- End closure of a vacuum switch on the side where the stem moves; it anchors the bellows and locates the stem's guide.
- Datum: the outer end face. The ceramic body's end is 25.3 mm inward and carries a filler ring 58.2 × 52.4 × 0.3 mm.
- Bellows: 27 mm inside, 40 mm outside, with a flat lip brazed 1.1 mm inward of the datum over a 0.1 mm washer of 29 mm bore. It must be centred.
- Guide: a sleeve, 22.7 mm at the datum and tapering 0.5° a side, enters the cup. Its flange bears on the end face between 30 and 34 mm diameter.
- A retaining cap is spot welded to the end face on a 48 mm circle and brings in up to 10 N m.
- Vacuum between cup and bellows, air elsewhere. Brazed at 820 °C to a ceramic that expands about 8 µm/m·K.
- 20,000 a year.

Bellows and guide must share one axis, so a single drawn feature locates both. The centre of the end is pushed 4 mm inward to form a collar. Its outside, 26.9 mm across, centres the 27 mm bellows. The 22.8 mm hole pierced in its top centres the guide's sleeve, with just under 0.2 mm of play at that depth.

The sheet is 1 mm 304L, drawn in three steps, the last of them to sharpen the collar. The foot of the collar has a 1 mm radius, which the filler washer's 29 mm bore clears, so the lip lies flat.

The cup is 56 mm across and 25 mm deep. Its plain rim is brazed on edge: the thin wall can yield to the 0.2 mm by which steel outshrinks the ceramic in radius. The seams are nickel plated so that the filler wets them.

CAD program (CadQuery, mm):

```python
"""Moving cup."""

import cadquery as cq

CUP_D, CUP_L, CUP_R = 56, 25, 3
CUP_T = 1
BRAZE_GAP = 0.1  # on the diameter of a brazed seat
BELLOWS_ID = 27
COLLAR_D, COLLAR_H, COLLAR_R = BELLOWS_ID - BRAZE_GAP, 4, 1
SLEEVE_SEAT = 22.8

bore_r = COLLAR_D / 2 - CUP_T

# the cup's outer form, with the bellows' collar drawn up from its floor
cup = cq.Workplane("XY").circle(CUP_D / 2).extrude(CUP_L).faces("<Z").edges().fillet(CUP_R)
cup = cup.cut(cq.Workplane("XY").circle(bore_r).extrude(COLLAR_H))
cup = cup.faces("<Z").edges(cq.selectors.RadiusNthSelector(0)).fillet(COLLAR_R + CUP_T)
cup = cup.edges(cq.selectors.NearestToPointSelector((0, 0, COLLAR_H))).fillet(COLLAR_R)

# the wall, open at the top
cup = cup.faces(">Z").shell(-CUP_T)

result = cup.cut(cq.Workplane("XY").circle(SLEEVE_SEAT / 2).extrude(CUP_L))
```
